- Widens the front corner of a lift table's upper frame, outside the frame rail. It supports a roller carrier and gives the sideways-floating top something to clamp and stop against.
- Datum: the rail's front end, outer face and top. The rail is 60 high.
- The carrier stands on rail and block together. Its M8 thread, open downward, is 48 from the front end and 20 out from the rail. It must be able to shift 3.5 each way at assembly.
- A rubber-tipped clamp presses on a face 40 out from the rail, 46 from the front end and 9 below the top.
- The top's stop meets the same face 78 to 83 from the front end.
- Load: a quarter of 1000 kg on the carrier, half of it on the block, so 1.2 kN; hand pushes of 150 N sideways.
- Oil and road salt.
- 1,000 a year.

Rectangular tube gives all the faces at once, so the block is a sawn length of 60 x 40 x 3 in S235. Its height matches the rail, which puts the carrier on one level, and its width of 40 brings the outer face to where clamp and stop need it. It is welded along the rail.

The length is 150. The stop lands up to 83 from the front end, so it meets the block well inside.

The carrier is screwed from below. The upper wall has a hole of 15, in which an M8 screw can shift 3.5 each way. The lower wall has a hole of 25 on the same axis, through which the screw's head and a thick 23 washer go in. Even fully shifted, that washer still covers the 15 hole.

With 1.2 kN on it, mild steel is ample. The block is powder coated with the frame.

The part in OpenSCAD (millimetres):

```openscad
// Front corner block. z runs forward from its rear end, so the rail's front end is z = 150; y is up, and the top is y = 30.
// It suits both sides: the rail's outer face is x = -20 or x = 20.

$fn = 96;

SIDES = [-1, 1];  // rear, front
BOX_WALL = 3;
FRAME_REAR = -722;
FRAME_L = 1400;
FRAME_H = 60;
CORNER_L = 150;
CORNER_W = 40;
CHANNEL_W = 20;
CHANNEL_X = 600;
CARRIER_T = 16;
CARRIER_GAP = 2;  // from the channel under the floating top to the carrier's face, set by feeler
CARRIER_FACE = CHANNEL_X + CHANNEL_W + CARRIER_GAP;
CARRIER_X = CARRIER_FACE + CARRIER_T / 2;
SCREW_HOLE = 15;  // the carriers' M8 screws shift 3.5 each way in them, to suit the welded top
HEAD_HOLE = 25;
RAIL_SCREWS = [for (e = SIDES) e * CARRIER_X - FRAME_REAR];
FRONT_BLOCK_SCREW = RAIL_SCREWS[1] - FRAME_L + CORNER_L;

w = CORNER_W;
h = FRAME_H;
length = CORNER_L;
wall = BOX_WALL;
screws = [FRONT_BLOCK_SCREW];
eps = 0.01;

module rounded_rectangle(w, h, r) {
    offset(r = r)
        square([w - 2 * r, h - 2 * r], center = true);
}

// The room of a stepped hole that enters the lower wall (-y) and leaves through the upper one.
module drilling(z) {
    translate([0, -h / 2, z])
        rotate([-90, 0, 0]) {
            translate([0, 0, -eps])
                cylinder(d = HEAD_HOLE, h = h / 2 + eps);
            translate([0, 0, -eps])
                cylinder(d = SCREW_HOLE, h = h + 2 * eps);
        }
}

difference() {
    linear_extrude(height = length)
        difference() {
            rounded_rectangle(w, h, 1.5 * wall);
            rounded_rectangle(w - 2 * wall, h - 2 * wall, 0.5 * wall);
        }
    for (z = screws)
        drilling(z);
}
```
